Background: the front joint of a gravel bicycle's aluminium frame, which holds the fork's two bearings. Measure from the centre of its lower end, up the steering axis and rearward.

Requirements:
- Bearings 7 mm wide, 52 mm across below and 41.8 mm above, each centred by a 1.5 mm chamfer at 45 degrees on its outer ring. Their outer faces lie 113 mm apart, flush with the ends.
- Room for a steerer that tapers from 40 to 28.6 mm.
- Top tube: ends 78.9 mm back and 94.5 mm up, rising 6.9 degrees rearward from square to the axis; eight-sided, 48 x 28 mm with 45 degree facets that take 17.5 mm off the lower corners and 4 mm off the upper ones, wall 1.8 mm above and below and about 9 mm at the flanks.
- Down tube: ends 91.5 mm back and 7.8 mm up, falling 28.8 degrees rearward; eight-sided, 50 x 56 mm with 12.5 mm taken off each corner, wall 1.5 mm.
- Hard braking pushes the bearings in opposite directions with 3.2 kN each.
- Outdoor use; 10,000 a year.

Two tubes of different section arrive at different angles, close together. Mitring both to a round tube would crowd two welds round the bearings. One hollow casting in A356 instead bends smoothly from one tube's mouth into the other, with the bearing barrel through its front. The welds then sit at the mouths, 79 and 92 mm behind the axis.

It is investment cast round a core. The lug's wall is 2.6 mm, against 1.5 mm in the down tube. The barrel tapers from 58 to 52 mm outside, and the core leaves a solid ring at each end for the bearings.

Welding distorts the part, so the seats are machined afterwards: 52.1 and 42 mm bores that let the bearings drop in, each ending in a 45 degree cone that centres them. The bores clear the bearings, so the cones carry the load. At the smaller bearing the cone touches over 1.5 mm of height at a mean diameter of 40.3 mm, and 3,200 N over 40.3 x 1.5 mm is 53 MPa. That is a third of the 165 MPa or so at which A356 yields once the welded frame is heat-treated to T6, so the seats hold.

CAD program (CadQuery, mm):

```python
"""Head tube."""

import math
import cadquery as cq

WHEELBASE, REAR_CENTRE, BRACKET_DROP = 1045, 419, 69
HEAD_ANGLE = 70
SEAT_ANGLE = 74
RAKE = 45
FORK_L = 404
HEAD_L = 113
HEAD_BEARINGS, HEAD_BEARING_W, HEAD_CONE = (52, 41.8), 7, 1.5  # IS52 below and IS42 above: they drop in, and centre on 45 degree cones
HEAD_SEATS = (52.1, 42)
DOWN_TUBE = (50, 56, 12.5, 12.5, 5)
TOP_H, TOP_KEEL, TOP_ROWS = 28, 13, ((46, 35, 5), (110, 33, 8), (424, 48, 4))  # z, width and upper facet at the top tube's rear, waist and front
TOP_TUBE = {z: (w, TOP_H, (w - TOP_KEEL) / 2, facet, 0.4) for z, w, facet in TOP_ROWS}
LUG_WALL = 2.6
TOP_LINE, DOWN_LINE = ((-39, 404), (42, 90)), ((-27, 19), (42, 35))  # a point of each axis, from the foot of the seat tube and of the head tube
TOP_ENDS = (min(TOP_TUBE), max(TOP_TUBE))
DOWN_ENDS = (45, 510)
HEAD_LUG = ([(28.5, 74.5, 14)], [(60, 106.5, 30), (26, 114, 30), (-9, 114, 12), (-9, 31, 14)], (50, 15, 8, 4))
HEAD_BARREL = [(58, 0), (58, 6), (54, 40), (52, HEAD_L)]
# the foot of the seat tube, seen from the foot of the head tube
SEAT = cq.Location((0, -RAKE, -FORK_L), (1, 0, 0), 90 - HEAD_ANGLE) * cq.Location(
    (0, WHEELBASE - REAR_CENTRE, -BRACKET_DROP), (1, 0, 0), SEAT_ANGLE - 90
)


def filleted(corners, close=True):
    """Straights and arcs through corners, each a point followed by its radius."""
    points, arcs, edges = [cq.Vector(*c[:-1]) for c in corners], [], []
    for k, (p, (*_, r)) in enumerate(zip(points, corners)):
        if not r:
            arcs.append([p])
            continue
        a, b = (points[k - 1] - p).normalized(), (points[(k + 1) % len(points)] - p).normalized()
        half = a.getAngle(b) / 2
        reach = r / math.tan(half)
        arcs.append([p + a * reach, p + (a + b).normalized() * (r * (1 / math.sin(half) - 1)), p + b * reach])
    for k, arc in enumerate(arcs):
        if k or close:
            edges.append(cq.Edge.makeLine(arcs[k - 1][-1], arc[0]))
        if len(arc) > 1:
            edges.append(cq.Edge.makeThreePointArc(*arc))
    return cq.Wire.assembleEdges(edges)


def mirrored(half):
    return half + [(-x, *rest) for x, *rest in half[::-1]]


def facets(w, h, low, high, r, wall=0):
    """The eight-sided section of the frame's tubes; with a wall, its hollow."""
    a, b, r = w / 2 - wall, h / 2 - wall, max(r - wall, 0.4)
    low, high = low - 0.6 * wall, high - 0.6 * wall
    return mirrored([(a - low, -b, r), (a, low - b, r), (a, b - high, r), (a - high, b, r)])


def turned(outside):
    """A solid of revolution about z, through (diameter, z)."""
    points = [(0, outside[-1][1]), (0, outside[0][1])] + [(d / 2, z) for d, z in outside]
    return cq.Workplane("XZ").polyline(points).close().revolve(360, (0, 0, 0), (0, 1, 0))


def aim(rear, front):
    """The frame of a tube between the seat tube and the head tube, z along it."""
    start = cq.Vector(*(SEAT * cq.Location((0, *rear))).toTuple()[0])
    way = (cq.Vector(0, *front) - start).normalized()
    return cq.Location(cq.Plane(start, cq.Vector(1, 0, 0), way))


def lug(mouths, inner, outer, belly, wall=0, steps=28):
    """A smooth bend in the plane x = 0 between two mouths, each a place (z into the lug, y outward) and a section. With a wall: its core, which stands out of both mouths."""
    lines = []
    for side, corners in ((-1, inner), (1, outer)):
        start, end = [
            (*(place * cq.Location((0, side * size[1] / 2, 0))).toTuple()[0], 0) for place, size in mouths
        ]
        lines.append(filleted([start, *[(0, *corner) for corner in corners], end], close=False))

    rows = []
    for f in (k / steps for k in range(steps + 1)):
        w, _, *rest = mouths[f > 0.5][1]
        w, *rest = [a + (b - a) * math.sin(math.pi * f) ** 2 for a, b in zip((w, *rest), belly)]
        across = (lines[1].positionAt(f) - lines[0].positionAt(f)).normalized()
        a, b = [
            line.positionAt(f) - across * (side * wall * (1 / across.cross(line.tangentAt(f)).Length - 1))
            for line, side in zip(lines, (-1, 1))
        ]
        plane = cq.Plane((a + b) * 0.5, cq.Vector(1, 0, 0), cq.Vector(1, 0, 0).cross(across))
        rows.append((cq.Location(plane), facets(w, (b - a).Length, *rest, wall=wall)))

    prints = [
        [(cq.Location(cq.Plane(place).zDir * -z) * row, corners) for z in (5, 10, 15)]
        for (place, _), (row, corners) in zip(mouths, (rows[0], rows[-1]))
    ]
    sections = [*prints[0][::-1], *rows, *prints[1]]
    bend = cq.Workplane(obj=cq.Solid.makeLoft([filleted(corners).moved(at) for at, corners in sections], False))
    if not wall:
        for place, (w, h, *_) in mouths:
            bend = bend.cut(cq.Workplane(cq.Plane(place)).rect(w + 6, h + 6).extrude(-16))
    return bend


TOP, DOWN_AT = aim(*TOP_LINE), aim(*DOWN_LINE)


def head_tube_casting():
    mouths = [
        (TOP * cq.Location((0, 0, TOP_ENDS[1])), TOP_TUBE[TOP_ENDS[1]]),
        (DOWN_AT * cq.Location((0, 0, DOWN_ENDS[1]), (0, 0, 1), 180), DOWN_TUBE),
    ]
    above = cq.Workplane("XY", origin=(0, 0, HEAD_L)).rect(500, 500).extrude(200)
    body = lug(mouths, *HEAD_LUG).cut(above).union(turned(HEAD_BARREL))
    core = (
        lug(mouths, *HEAD_LUG, LUG_WALL)
        # leaves a ring for each bearing
        .cut(turned([(62, -20), (62, 9), (50, 15)]))
        .cut(turned([(49, HEAD_L - 14), (53, HEAD_L - 7), (68, HEAD_L - 3.5), (68, HEAD_L + 20)]))
        .union(turned([(47, -14), (47, 12), (45, 40), (44, HEAD_L - 20), (37, HEAD_L - 12), (37, HEAD_L + 14)]))
    )
    return body, core


def head_seat(end):
    """The bore and the 45 degree cone for a headset bearing, as (diameter, depth)."""
    d, depth = HEAD_SEATS[end], HEAD_BEARING_W - HEAD_CONE - (HEAD_SEATS[end] - HEAD_BEARINGS[end]) / 2
    return [(d, 0), (d, depth), (d - 6, depth + 3)]


body, core = head_tube_casting()
upper_seat = turned(head_seat(1)).rotate((0, 0, 0), (1, 0, 0), 180).translate((0, 0, HEAD_L))

result = body.cut(core).cut(turned(head_seat(0))).cut(upper_seat)
```
